An 8 mm spray hose runs along the underside of a drone's arm and has to be held there, yet come free by hand for cleaning. The arm is an octagonal aluminium tube, 39.9 mm across flats with 6 mm corners, one flat facing down; it must not be drilled here. The holder can be slid on from the tube's end before the arm is fitted; the line stocks 2.9 x 13 mm tapping screws. It carries only the hose, but sees vibration, rain and spray chemicals. Production takes 24,000 a year.

With drilling ruled out, I clamp a slit band round the tube. It follows the octagon, so it cannot turn and the hose stays underneath. The band is 8 mm wide and 1.8 mm thick, 0.08 mm under the tube's size, with a 1.6 mm slit between two ears for the screw to close. One ear has a 3.1 mm clearance hole; the other carries a boss 8.8 mm long with a 2.3 mm pilot, enough for two diameters of thread plus the screw's point. Below hangs a C for the hose, open downward by 6.5 mm, so an 8 mm hose snaps in and stays. The C is joined to one ear only and the other is cut short above it, or it would bridge the slit and stop the band closing. PA6 is tough enough for the snap, and two slide pins form the screw holes.

The model, in FreeCAD:

```python
"""Inner hose clip."""

import math
import FreeCAD as App
import Part
from FreeCAD import Vector

DRAFT = 1
SOCKET_BORE_AF, TUBE_PLAY = 40.2, 0.3            # the tube's play in the sockets at its ends, which gives its size; the clip itself has none
TUBE_AF = SOCKET_BORE_AF - TUBE_PLAY
TUBE_CORNER = 6
BAND_W, BAND_T, BAND_GAP, EAR_T, EAR_L, HOSE_D = 8, 1.8, 1.6, 3, 9, 8
BAND_HOLES = (3.1, 2.3)
BAND_GRIP = 0.08
BAND_BOSS_D, BAND_BOSS_L = 6.6, 8.8              # takes two diameters of thread, and the screw's point
X = Vector(1, 0, 0)
Y = Vector(0, 1, 0)


def tan(angle):
    return math.tan(math.radians(angle))


def polar(r, angle):
    return r * math.cos(math.radians(angle)), r * math.sin(math.radians(angle))


def octagon(across_flats):
    return [polar(across_flats / 2 / math.cos(math.pi / 8), 22.5 + 45 * k) for k in range(8)]


def oblong(u0, u1, v0, v1):
    """A block as wide as the band, from its limits in y and z."""
    return Part.makeBox(BAND_W, u1 - u0, v1 - v0, Vector(-BAND_W / 2, u0, v0))


def rounded(points, radius):
    """A prism as wide as the band, on a polygon with round corners."""
    corners = [Vector(-BAND_W / 2, y, z) for y, z in points]
    prism = Part.Face(Part.makePolygon(corners + corners[:1])).extrude(X * BAND_W)
    return prism.makeFillet(radius, [e for e in prism.Edges if e.BoundBox.XLength > BAND_W / 2])


def peg(at, way, d, length, draft=0):
    """A round boss, or the pin that forms a hole."""
    if draft:
        return Part.makeCone(d / 2, d / 2 - length * tan(draft), length, at, way)
    return Part.makeCylinder(d / 2, length, at, way)


def band_screw_z(size):
    return -size / 2 - BAND_T - EAR_L / 2


size = TUBE_AF

ear, foot = BAND_GAP / 2 + EAR_T, -size / 2 - BAND_T - EAR_L
hose = (BAND_GAP / 2 + HOSE_D / 2 - 2, foot - HOSE_D / 2 - 0.6)
hose_at = Vector(-BAND_W / 2, *hose)
mouth = (HOSE_D - 1.5) / 2

clip = rounded(octagon(size + 2 * BAND_T), TUBE_CORNER + BAND_T).multiFuse([
    oblong(-ear, ear, foot, -size / 2),
    oblong(BAND_GAP / 2, ear, foot - 1, foot),
    Part.makeCylinder(HOSE_D / 2 + 1.4, BAND_W, hose_at, X),
]).removeSplitter()
for tool in (
    Part.makeCylinder(HOSE_D / 2, BAND_W, hose_at, X),
    oblong(hose[0] - mouth, hose[0] + mouth, hose[1] - HOSE_D, hose[1]),
    rounded(octagon(size - BAND_GRIP), TUBE_CORNER - BAND_GRIP / 2),
    oblong(-BAND_GAP / 2, BAND_GAP / 2, foot, 0),
    oblong(-ear - 1, BAND_GAP / 2, foot - 0.1, foot + 1.6),
):
    clip = clip.cut(tool)
clip = clip.removeSplitter()

clip = clip.fuse(peg(Vector(0, BAND_GAP / 2, band_screw_z(size)), Y, BAND_BOSS_D, BAND_BOSS_L, DRAFT)).removeSplitter()
screw_at = Vector(0, 0, band_screw_z(size))
clip = clip.cut(peg(screw_at, -Y, BAND_HOLES[0], ear))
clip = clip.cut(peg(screw_at, Y, BAND_HOLES[1], BAND_GAP + BAND_BOSS_L))

result = clip.removeSplitter()
Part.show(result)
```
